A pop-up desk socket hangs in a 226 x 112 mm cut-out, and this part forms its floor, front and rear; 30,000 are needed a year. Taking the cut-out's centre as origin, with the surround's underside at z −2.5 mm, the surround's ribs reach down to z −8 with outer faces at y ±52.6, separate ends close the box at x ±111, and the moving panel sweeps down to z −63, while nothing rigid may pass z −82.5. Eight leads leave downward through snap-in bushings: mains at (−22, 23) and (2, 23) in 12 mm holes; signal leads at (−40, 37), (−58, 43), (62, 44) and (78, 36) in 11.1 mm holes, and at (−76, 37) and (30, 42) in 8 mm holes, of which the three with x below −30 arrive with moulded ends up to 37.5 mm across, and an earth stud of 4 mm stands at (−30, 10), whose wire is held by a push-in tie in a 4.8 mm hole at (−4, 10).

Floor and long walls are one strip of 1 mm mild steel folded into a U, pierced and bent in a progressive die. The bends have an inside radius of one thickness. Powder coating follows welding, with the earth point masked.

The outside is 222 x 108 mm, which leaves 2 mm to the cut-out on each side. The walls stand 0.4 mm outside the surround's ribs, so the ribs locate the box. The floor's underside is at z −67, which puts its inside 3 mm below the moving panel.

The bushing holes have two flats. Three leads come with their ends already moulded on, so a 38 mm hole at (−58, 12) lets these ends through. Slots run from it to the three bushing holes, and each lead slides along its own slot. A snap-in plug then closes the 38 mm hole, so that no finger reaches the mains wiring. The other five holes need no slots, since bare leads can be threaded.

The part in CadQuery (millimetres):

```python
"""Box body."""

import cadquery as cq

STUD_D = 4
FLANGE_T = 2.5
BOX_L, BOX_W, BOX_UNDER, BOX_T = 222, 108, -67, 1
JIG_X, JIG_Z, JIG_D = 107.3, -29, 2
NETWORK_ENTRIES, AUDIO_ENTRY = [(62, 44), (78, 36)], (30, 42)  # two network leads, one in front of the other, and the audio lead
CORD_Y, CORD_XS = 23, [-22, 2]  # the mains cords arch inward, away from the moving panel's sides
PASS_AT, PASS_D, SLOT_L, SLOT_ANGLES = (-58, 12), 38, 31, [55, 90, 125]  # moulded ends pass this hole, and their leads slide into slots
CORD_BUSH, LEAD_BUSH, THIN_BUSH = (12, 10.8, 6.8, 16), (11.1, 10, 6, 15), (8, 7.3, 3.8, 12)  # hole, flats, cord, length
BOX_STUD, TIE_HOLE, TIE_HOLE_D = (-30, 10), (-4, 10), 4.8  # the earth wire comes from the right, clear of the plug in the 38 mm hole


def pair(x, y=0):
    return [(-x, y), (x, y)]


def entries():
    """The place on the floor and the bushing of each lead: VGA, HDMI, USB, two networks, audio and two mains cords."""
    slotted = [
        cq.Location((*PASS_AT, BOX_UNDER), (0, 0, a - 90)) * cq.Location((0, SLOT_L, 0))
        for a in SLOT_ANGLES
    ]
    points = [*NETWORK_ENTRIES, AUDIO_ENTRY] + [(x, CORD_Y) for x in CORD_XS]
    plain = [cq.Location((x, y, BOX_UNDER)) for x, y in points]
    return list(zip(slotted + plain, [LEAD_BUSH, LEAD_BUSH, THIN_BUSH] * 2 + [CORD_BUSH] * 2))


height = -FLANGE_T - BOX_UNDER
inside = (
    cq.Workplane("XY", origin=(0, 0, BOX_UNDER + BOX_T))
    .box(BOX_L, BOX_W - 2 * BOX_T, height - BOX_T, centered=(True, True, False))
    .edges("|X and <Z")
    .fillet(BOX_T)
)
box = (
    cq.Workplane("XY", origin=(0, 0, BOX_UNDER))
    .box(BOX_L, BOX_W, height, centered=(True, True, False))
    .edges("|X and <Z")
    .fillet(2 * BOX_T)
    .cut(inside)
)

for place, (hole, flats, *_) in entries():
    entry = (
        cq.Workplane("XY")
        .circle(hole / 2)
        .extrude(BOX_T)
        .intersect(cq.Workplane("XY").box(hole, flats, BOX_T, centered=(True, True, False)))
    )
    box = box.cut(cq.Workplane(obj=entry.val().moved(place)))

for place, (_, _, cord, _) in entries()[:len(SLOT_ANGLES)]:
    slot = (
        cq.Workplane("XY")
        .box(cord + 0.4, SLOT_L, BOX_T, centered=(True, False, False))
        .translate((0, -SLOT_L, 0))
    )
    box = box.cut(cq.Workplane(obj=slot.val().moved(place)))

for at, diameter in [(PASS_AT, PASS_D), (BOX_STUD, STUD_D), (TIE_HOLE, TIE_HOLE_D)]:
    box = box.cut(
        cq.Workplane("XY", origin=(*at, BOX_UNDER)).circle(diameter / 2).extrude(BOX_T)
    )

jig_holes = cq.Workplane("XZ").pushPoints(pair(JIG_X, JIG_Z)).circle(JIG_D / 2).extrude(BOX_W, both=True)

result = box.cut(jig_holes)
```
